Each sunlight-gathering dish on our rover has a small secondary mirror over its centre, and something has to hold it there. With 28 dishes on a rover we need 56 holders a year.

Heights are from the dish's foot. The dish's rim can take an upright hole at a radius of 56 mm, between heights of 13 and 19 mm. The secondary is 23 mm across and weighs about 10 g. It can take a hole in its side, 6 mm deep, with its axis at a height of 52.5 mm. Holes up to 4 mm fit in both. Dish and secondary are aluminium, and throw a 2.3 mm image of the Sun into a 4 mm light cone from within 0.2° of the dish's axis.

The mirror is aligned under a light beam while its joint sets, so it needs a little freedom until then. The holder should shade less than 2% of the dish, which is 118 mm across. Launch is 20 g; service runs from −170 to 120 °C.

Three legs of 3 mm wire would shade 3.9%, so one bent wire does it. It rises from the rim hole to about 30 mm, slants inward over the dish and ends level in the mirror's side. Two bends of 6 mm radius lie in one plane, so a simple bending jig makes all of them alike.

The wire is 3 mm aluminium 5052-H32. It shades 3 × 46 = 138 mm², or 1.3% of the open dish. At 20 g the mirror pulls with 2 N on a 56 mm lever; that is 110 N mm, or 42 MPa at the foot, far below the yield of 160.

Both ends are plain and go into holes 0.1 mm wider. That film of glue gives the freedom to align the mirror, then holds it. Titanium wire would be stronger, but would not keep the focus. The aluminium dish grows with heat, and its focal length with it, while titanium grows by 15 millionths per kelvin less. From 20 to 120 °C that would leave the mirror 0.05 mm too low and 0.07 mm off centre, which shifts the Sun's image by up to 0.25 mm and blurs its edge by up to 0.17 mm. The steep rays from the rim blur most but shift least, so the two together come to 0.31 mm. Of the 0.85 mm of room round the image 0.54 mm would be left, so the dish could be only 0.12° off the Sun, not 0.2°. The aluminium wire grows with the dish, so the mirror stays in focus and the dish may be the full 0.2° off.

The model, in CadQuery:

```python
"""Focus strut."""

import cadquery as cq

MIRROR_R = 59
FOCAL_LENGTH = 52
VERTEX_Z = 4
RIM_Z = 13
STRUT_D = 3  # aluminium 5052-H32 wire, which grows with the dish
STRUT_R = 56
STRUT_BEND = 6
HEAD_Z = 47
HEAD_D = 23
HEAD_HOLE_Z = 5.5
HEAD_HOLE_L = 6


def paraboloid(r):
    return r, VERTEX_Z + r * r / 4 / FOCAL_LENGTH


MIRROR_TOP = paraboloid(MIRROR_R)[1]
STRUT_LINE = [(STRUT_R, RIM_Z), (STRUT_R, MIRROR_TOP + 9), (17, HEAD_Z + HEAD_HOLE_Z), (HEAD_D / 2 - HEAD_HOLE_L, HEAD_Z + HEAD_HOLE_Z)]

path = cq.Wire.makePolygon([cq.Vector(x, 0, z) for x, z in STRUT_LINE]).fillet(STRUT_BEND)

strut = (
    cq.Workplane("XY", origin=(STRUT_R, 0, STRUT_LINE[0][1]))
    .circle(STRUT_D / 2)
    .sweep(path)
)

result = strut
```
